An observer steers a telescope by a ball knob on the side of its front ring. Design the piece that joins the two. The ring offers a flat seat 16 mm high and 18 mm wide, with an M6 x 1 hole at its middle, threaded right through the 7 mm wall. Nothing may stand out inside the ring. The ball is 32 mm across with a flat face of 18.6 mm, an M6 x 1 thread 12 mm deep, and its centre 13 mm beyond that face. Fingers must fit behind the ball, so hold its flat face 15 to 25 mm off the seat. The hand pushes with up to 15 N in any direction. Both joints must pull up tight on their faces and not on thread ends. Outdoor use, 3,000 a year.

I turn this in one piece from 6061-T6 bar, with an M6 stud at each end, and anodise it black. The body is 19 mm long, which leaves room for fingers without a needless lever.

Its foot is 15 mm across, so it sits wholly on the 16 mm seat. It then widens to 19.5 mm and comes back to 18 mm at the top, just inside the ball's flat face. The lower stud is 7 mm long, so it fills the ring's wall without standing out inside. The upper one is 10 mm, shorter than the ball's thread, so both joints close on their faces. A 1.5 mm relief, 4.7 mm across, beside each shoulder lets the thread run out and the joint close.

That relief is the weakest section. The ball's centre is 32 mm from the seat, so 15 N gives 480 Nmm. If the stud alone had to carry it, the stress would be 480 / (π x 4.7³ / 32) = 47 MPa, well below the alloy's yield.

The part in FreeCAD (millimetres):

```python
"""Knob neck."""

import FreeCAD as App
import Part
from FreeCAD import Vector

STEER_NECK = 19


def lathed(*outline):
    """A round body from corners: (diameter, z)."""
    points = [Vector(d / 2, 0, z) for d, z in outline]
    profile = Part.Face(Part.makePolygon(points + points[:1]))
    return profile.revolve(Vector(0, 0, 0), Vector(0, 0, 1), 360)


top = STEER_NECK

result = lathed((0, -7), (4.8, -7), (6, -6.4), (6, -1.5), (4.7, -1.5), (4.7, 0), (15, 0), (19.5, 2), (19.5, top - 1), (18, top), (4.7, top), (4.7, top + 1.5),
              (6, top + 1.5), (6, top + 9.4), (4.8, top + 10), (0, top + 10))
Part.show(result)
```
